Pushing this pin into a split socket closes a telegraph relay's battery circuit; pulling it out opens the circuit.

Heights are from the socket's top face:
- The socket is cut in two brass blocks 1 mm apart. It is 8.5 mm deep, tapers 1:10 and is 4.5 mm across at the top.
- A spare hole for storage has the same taper and depth, but is 4.8 mm across at the top.
- The table lies 16 mm below.
- The wooden base rises to 10 mm above the face, 12 mm from the pin's axis.
- A finger knob with a 3.0 mm bore, 5.6 mm long and 17.8 mm wide, goes on the top end.
- Push: up to 50 N.
- Frequent use, 12 V, 0.5 A; 200 a year.

Contact and grip both come from the taper, so it copies the socket's 1:10. The half angle of 2.9° is well below the friction angle, and the pin stays where it is pushed.

The taper is longer than the socket. It starts 10.5 mm below the top face, 2 mm past the blocks, and runs to 6 mm above. The pin can therefore settle as it wears, and sit 3 mm deeper in the spare hole, where its tip still clears the table by 2.5 mm.

Above the taper a slender waisted stem carries the knob's seat to 18.3 mm, clear of the base even when stored. The seat is 4.4 mm across and takes 50 N at 6 MPa. A knurled 3.06 mm spigot grips the bore. Nickel silver, turned from rod, resists wear and tarnish.

CAD program (FreeCAD, mm):

```python
"""Plug."""

import math

import FreeCAD as App
import Part
from FreeCAD import Vector

PLUG_PRESS = 0.06
KNURL_PITCH, KNURL_DEPTH = 0.8, 0.15
SOCKET_D = 4.5
TAPER = 0.1
PLUG_D, PLUG_BELOW, PLUG_SHOULDER, PLUG_H, PLUG_SPIGOT = 5.1, 10.5, 7, 18.3, 3
PLUG_KNOB_H = 5.6


def knurl(d, z0, z1):
    """The furrows of a straight knurl on a rim."""
    count = 4 * round(math.pi * d / KNURL_PITCH / 4)
    corners = [
        Vector(d / 2 + KNURL_DEPTH, 0, z0),
        Vector(d / 2, KNURL_DEPTH, z0),
        Vector(d / 2 - KNURL_DEPTH, 0, z0),
        Vector(d / 2, -KNURL_DEPTH, z0),
    ]
    furrow = Part.Face(Part.makePolygon(corners + corners[:1])).extrude(Vector(0, 0, z1 - z0))
    return [
        furrow.rotated(Vector(0, 0, 0), Vector(0, 0, 1), (180 + 360 * i) / count)
        for i in range(count)
    ]


r, tip = PLUG_D / 2, (SOCKET_D - TAPER * PLUG_BELOW) / 2
spigot, top = (PLUG_SPIGOT + PLUG_PRESS) / 2, PLUG_H + PLUG_KNOB_H

# The waist is a hollow arc of radius 19
low, high = Vector(r, 0, PLUG_SHOULDER), Vector(2.2, 0, PLUG_H)
chord = high - low
sag = 19 - math.sqrt(19**2 - (chord.Length / 2) ** 2)
middle = (low + high) * 0.5 + Vector(-chord.z, 0, chord.x) * (sag / chord.Length)
waist = Part.Arc(low, middle, high).toShape()

below = Part.makePolygon([
    Vector(0, 0, -PLUG_BELOW),
    Vector(tip, 0, -PLUG_BELOW),
    Vector(r, 0, (PLUG_D - SOCKET_D) / TAPER),
    low,
])
above = Part.makePolygon([
    high,
    Vector(spigot, 0, PLUG_H),
    Vector(spigot, 0, top - 0.3),
    Vector(spigot - 0.2, 0, top),
    Vector(0, 0, top),
    Vector(0, 0, -PLUG_BELOW),
])
profile = Part.Face(Part.Wire(below.Edges + [waist] + above.Edges))
plug = profile.revolve(Vector(0, 0, 0), Vector(0, 0, 1), 360)
plug = plug.cut(knurl(PLUG_SPIGOT, PLUG_H + 1, top - 1))

result = plug
Part.show(result)
```
